A robot finger's first link needs a cover over its outer joint. This is the half on the back of the finger. Set x along the finger from the knuckle axis, y to the back and z across, all in mm.

The link's arm is 10.8 thick in y, up to 14.6 wide in z, and ends at x 65.4. Toward the knuckle it thickens in y, from 10.8 at x 23.8 to 12.6 at x 21.8. The joint at x 60 has a bearing in each side of it. A 6 mm thick lever, which tapers from 9.2 mm wide at the joint to 7.8 at its eye, 27 mm out, swings out through the back of the finger: it starts 144° from the finger's direction and turns forward by 125°.

A flat sensor lead, 2.5 × 0.4, runs along the arm's back at z 5.1 on right-hand fingers and −5.1 on left-hand ones. It must be held down without a sharp bend. One part serves both hands.

The other half meets this one at y 0 and has M2 threads at x 25.5 and 36.5, z 0. The arm has a 2.4 mm hole right through it in line with each. Near the knuckle, the drive's case has a 20 mm radius. A rod passes at 13.4 to one side. Thirty a year.

Rounded outside, slotted and tunnelled inside, and wanted only thirty times a year, this half is a PA12 powder print.

It fits the arm's back without play and stops 0.1 mm short of the seam, so the two M2 screws clamp the arm before the halves meet. Across the arm there is 0.25 mm a side, which keeps the bearings from working out.

The cover is 22 mm wide, which leaves the passing rod 2.4 mm. It starts at x 21.8, outside the drive's case, and ends in a dome at x 67.

A 7 mm slot from x 39.5 onward lets the 6 mm lever swing. Beside it, on both sides for either hand, runs a 3.6 mm wide way for the lead. A bridge holds the lead down, with 1 mm under its roof and ends rounded to 6 mm so that the lead never folds over an edge. Toward the outer joint the lead climbs a ramp of 12 mm radius onto the dome.

CAD program (CadQuery, mm):

```python
"""Back sleeve."""

import cadquery as cq

PROXIMAL = 60
LINK_T = 6
HUB_D = 28
ROOT_W = 12.6
ARM_W = 10.8
FORK_W = 14.6
FORK_FROM = 33
SLEEVE_W, SLEEVE_T, SLEEVE_FROM, SLEEVE_TO, SLEEVE_DOME, SLEEVE_SLOT = 22, 18.5, 21.8, 67, 7, LINK_T + 1
SLEEVE_SCREWS, SLEEVE_SEAT = (25.5, 36.5), 7.2
ARM_PLAY, SEAM_NOTCH = 0.25, 1.5
LEAD_WAY, LEAD_BRIDGE, LEAD_ROOF, LEAD_BEND, LEAD_RAMP = (3.3, 6.9), (31, 43), 6.4, 6, 12  # in the back sleeve: across, flat of its roof, height, radii of roof and ramp
CLEARANCE = {2: 2.4, 2.5: 2.9, 3: 3.4, 4: 4.5}


def make_arm(grow, inner_from):
    """The proximal link's arm, with room round it. It thickens from the hub's rim on the outer side, and from inner_from toward the actuator."""
    half, root, end = FORK_W / 2 + grow, LINK_T / 2 + grow, PROXIMAL + ARM_W / 2 + grow
    side = [(HUB_D / 2, ROOT_W / 2 + grow), (SLEEVE_FROM + grow, ROOT_W / 2 + grow), (SLEEVE_FROM + 2 + grow, ARM_W / 2), (PROXIMAL + grow, ARM_W / 2)]
    fork = [(FORK_FROM, half), (end - 0.9, half), (end + 0.2, half - 1.1)]
    outline = (
        cq.Workplane("XY")
        .polyline([(x, -y) for x, y in side])
        .threePointArc((end, 0), side[-1])
        .polyline(side[-2::-1], includeCurrent=True)
        .close()
        .extrude(FORK_W, both=True)
    )
    profile = (
        cq.Workplane("XZ")
        .polyline([(0, root), (0, -root), (inner_from, -root), *[(x, -z) for x, z in fork], *fork[::-1], (HUB_D / 2, root)])
        .close()
        .extrude(ROOT_W, both=True)
    )
    return outline.intersect(profile)


sleeve = (
    cq.Workplane("YZ", origin=(SLEEVE_FROM, 0, 0))
    .slot2D(SLEEVE_W, SLEEVE_T, 90)
    .extrude(SLEEVE_TO - SLEEVE_FROM)
    .faces(">X").edges().fillet(SLEEVE_DOME)
    .faces("<X").edges().fillet(0.6)
)
sleeve = sleeve.intersect(
    cq.Workplane("XY")
    .box(SLEEVE_TO, SLEEVE_T - 0.1, 2 * SLEEVE_W, centered=(False, False, True))
    .translate((0, 0.1, 0))
)
sleeve = sleeve.cut(make_arm(ARM_PLAY, HUB_D / 2))

# notch in the seam, over each end of the joint's pin
sleeve = sleeve.cut(
    cq.Workplane("XY", origin=(PROXIMAL, 0, 0)).circle(SEAM_NOTCH / 2).extrude(SLEEVE_W, both=True)
)

# slot for the lever
sleeve = sleeve.cut(
    cq.Workplane("XY")
    .box(PROXIMAL, 2 * SLEEVE_T, SLEEVE_SLOT, centered=(False, True, True))
    .edges("|Y").fillet(1.5)
    .translate((PROXIMAL - 20.5, 0, 0))
)

# the lead's way, for either hand: under a bridge with round ends, and up a ramp onto the dome
lead_w = LEAD_WAY[1] - LEAD_WAY[0]
bridge = (
    cq.Workplane("XY")
    .box(LEAD_BRIDGE[1] - LEAD_BRIDGE[0] + 2 * LEAD_BEND, SLEEVE_T, lead_w, centered=(True, False, True))
    .edges("|Z").fillet(LEAD_BEND)
    .translate((sum(LEAD_BRIDGE) / 2, LEAD_ROOF, 0))
)
ramp = cq.Workplane("XY").cylinder(lead_w, LEAD_RAMP).translate((PROXIMAL, SLEEVE_T / 2 - LEAD_RAMP, 0))
lead = (
    cq.Workplane("XY")
    .box(PROXIMAL, SLEEVE_T, lead_w, centered=(False, False, True))
    .cut(bridge)
    .cut(ramp)
)
for way in (-1, 1):
    sleeve = sleeve.cut(lead.translate((0, 0, way * sum(LEAD_WAY) / 2)))

# screws
sleeve = (
    sleeve.copyWorkplane(cq.Workplane("ZX", origin=(0, SLEEVE_T / 2, 0)))
    .pushPoints([(0, x) for x in SLEEVE_SCREWS])
    .cboreHole(CLEARANCE[2], 4.1, SLEEVE_T / 2 - SLEEVE_SEAT)
)

result = sleeve
```
